Dropped M2.5 screws must not fall into the threaded grid of a robot's table, below a moving workpiece nest. A removable cover is wanted there.

From the table's centre, with x along the nest's travel:
- the table is 10 thick, with M5 through threads at x = -50 to 50 and y = -37.5 to 37.5, at 25 pitch; all must be covered;
- posts stand beyond x = -67 and x = 77;
- moving parts come down to 17 above the table, and one pin at y = -100 to 6;
- nothing may stick up where a dropped screw could catch;
- a hand may press on it with 100 N;
- it comes off when the grid is needed for other fixtures.

Volume: 300 a year.

The cover can use the grid it protects. I mill a flat 6061-T6 plate, 124 x 140 x 12, and anodise it. It reaches 12 mm past the outer threads in x and 32.5 mm in y, and stops 5 mm short of the nearer posts.

Four M5 screws go into the grid's corner threads, at x = ±50 and y = ±37.5. Their counterbores are 5.5 deep, so the 5 mm heads lie below the surface. That leaves 6.5 mm of plate under each head, and a 16 mm screw fills 9.5 mm of the table's 10 mm thread without coming out below.

At 12 thick the plate leaves 5 mm under the moving parts above it, and it ends 26 mm short of the low pin. It lies flat on the table, so a hand's 100 N goes straight through it. Its corners are rounded by 2.

The model, in build123d:

```python
"""Fixture base."""

from build123d import *

PX = (1, 0, 0)
PY = (0, 1, 0)
PZ = (0, 0, 1)


def seat(origin, z, x=None):
    """A place from its origin and the ways of its z and x."""
    return Plane(origin, x_dir=x or (PY if abs(z[0]) > 0.1 else PX), z_dir=z).location


def spots(way, xs, ys, zs):
    """A grid of places on a face that looks toward way."""
    xs, ys, zs = ([v] if isinstance(v, (int, float)) else v for v in (xs, ys, zs))
    return [seat((x, y, z), way) for x in xs for y in ys for z in zs]


def pair(half, middle=0):
    return middle - half, middle + half


CLEARANCE = {3: 3.4, 4: 4.5, 5: 5.5, 6: 6.6}  # ISO 273, medium
COUNTERBORE = {3: (6.5, 3.5), 4: (8, 4.5), 5: (9.5, 5.5), 6: (11, 6.3)}  # for ISO 4762
FIXTURE_BASE_SIZE = (124, 140, 12)
FIXTURE_BASE_SCREWS = spots(PZ, pair(50), pair(37.5), FIXTURE_BASE_SIZE[2])
CUT = Mode.SUBTRACT
DOWN = (Align.CENTER, Align.CENTER, Align.MAX)


def outline(corners):
    """A sketch through corners (u, v), or (u, v, radius) where they are rounded."""
    turning = sum(a[0] * b[1] - b[0] * a[1] for a, b in zip(corners, corners[1:] + corners[:1]))
    with BuildSketch() as sketch:
        Polygon(*[c[:2] for c in (corners if turning > 0 else corners[::-1])], align=None)
        for u, v, radius in (c for c in corners if len(c) == 3 and c[2]):
            fillet(sketch.vertices().sort_by_distance((u, v, 0))[0], radius)
    return sketch.sketch


def frame(us, vs, radius=0):
    return [(us[0], vs[0], radius), (us[1], vs[0], radius), (us[1], vs[1], radius), (us[0], vs[1], radius)]


def prism(section, axis, start, end, mode=Mode.ADD):
    """Extrudes a sketch or corners along X (drawn in y, z), Y (x, z) or Z (x, y)."""
    plane, way = {"X": (Plane.YZ.offset(start), PX), "Y": (Plane.XZ.offset(-start), PY), "Z": (Plane.XY.offset(start), PZ)}[axis]
    extrude(plane * (outline(section) if isinstance(section, list) else section), end - start, dir=way, mode=mode)


def drill(pattern, diameter, depth):
    with Locations(*pattern):
        Cylinder(diameter / 2, depth, align=DOWN, mode=CUT)


def clear(pattern, thread, depth):
    drill(pattern, CLEARANCE[thread], depth)


def counterbore(pattern, thread, depth, head_depth=None):
    clear(pattern, thread, depth)
    drill(pattern, COUNTERBORE[thread][0], head_depth or COUNTERBORE[thread][1])


length, width, t = FIXTURE_BASE_SIZE
with BuildPart() as base:
    prism(frame(pair(length / 2), pair(width / 2), 2), "Z", 0, t)
    counterbore(FIXTURE_BASE_SCREWS, 5, t)

result = base.part
```
